An 11 kg battery pack, 230 mm wide and 312 mm long, is pushed into a robot from behind and plugs itself into connectors at the far end. It runs on two of these parts, one under each long edge, which carry it and steer it to within 1 mm sideways. The pack's underside must lie 5 mm above the steel floor plate. Chassis side plates stand 7 mm from the pack's flanks, and the opening at the rear lets it enter up to 2 mm off centre. That opening reaches down to the floor plate, so the pack can also enter up to 5 mm low. The floor has three M4 threads for each part, 130 mm apart, on a line 17 mm inside the pack's flank. Packs are changed by hand, often and in a hurry; 400 parts are needed a year.

The pack has to slide by hand without grease, so the slide is acetal, which runs well against painted steel. Each carries about 54 N.

The section is an L: a floor 5 mm thick that sets the pack's height, and a lip 4.5 mm thick that rises to 15 mm beside it. The lip's face stands 0.5 mm from the pack, so the two slides hold it within 1 mm. Over its last 30 mm the lip draws back by 3 mm, which catches a pack that enters 2 mm off centre. Both ends are tapered alike, so one part, turned round, serves left and right.

It is 32 mm wide, 300 mm long, cut from sheet and milled down beside the lip; no mould is needed for 400. The three M4 screws are countersunk so that the pack passes over them.

A pack can also enter 5 mm low, and a floor with square ends would meet it with a step 5 mm high, against which a pack pushed in along the floor plate butts. So both ends of the floor are milled to a ramp beside the lip. It starts from nothing at the floor plate and rises to the full 5 mm over a length of 12 mm; that stops 3.5 mm short of the countersinks.

CAD program (CadQuery, mm):

```python
"""Battery slide. The origin is the middle of its underside; +x points out to the chassis side plate, and the pack's flank lies at x = 11."""

import cadquery as cq


def both(*points):
    """Each point on the right (-x) and on the left (+x)."""
    return [(side * x, y) for x, y in points for side in (-1, 1)]


CLEAR = {3: 3.4, 4: 4.5, 5: 5.5, 6: 6.6, 8: 9, 10: 11}
BATTERY = (230, 312, 118)
SLIDE, SLIDE_AT, SLIDE_SCREWS = (32, 300, 5), both((104, 240)), [(-6, -130), (-6, 0), (-6, 130)]
GUIDE_H, GUIDE_PLAY, GUIDE_LEAD = 15, 0.5, (3, 30)  # the lip of each slide steers the pack
RAMP_L = 12  # at both ends of the floor, short of the countersinks


def countersinks(body, m, places, z):
    """For ISO 10642 heads."""
    top = cq.Workplane("XY", origin=(0, 0, z))
    return body.copyWorkplane(top).pushPoints(places).cskHole(CLEAR[m], 2 * 1.12 * m, 90)


def guide_lip():
    """From above; it tapers at both ends, so that one slide serves both sides."""
    face, back, end, (lead, lead_l) = BATTERY[0] / 2 + GUIDE_PLAY - SLIDE_AT[1][0], SLIDE[0] / 2, SLIDE[1] / 2, GUIDE_LEAD
    points = [(face, lead_l - end), (face + lead, -end), (back, -end), (back, end), (face + lead, end), (face, end - lead_l)]
    return cq.Workplane("XY").polyline(points).close().extrude(GUIDE_H)


def ramped_floor():
    """From the side; its ramps start from nothing, and lift a pack that enters low."""
    end, top = SLIDE[1] / 2, SLIDE[2]
    points = [(-end, 0), (end, 0), (end - RAMP_L, top), (RAMP_L - end, top)]
    return cq.Workplane("YZ").polyline(points).close().extrude(SLIDE[0] / 2, both=True)


slide = ramped_floor().union(guide_lip())
slide = countersinks(slide, 4, SLIDE_SCREWS, SLIDE[2])

result = slide
```
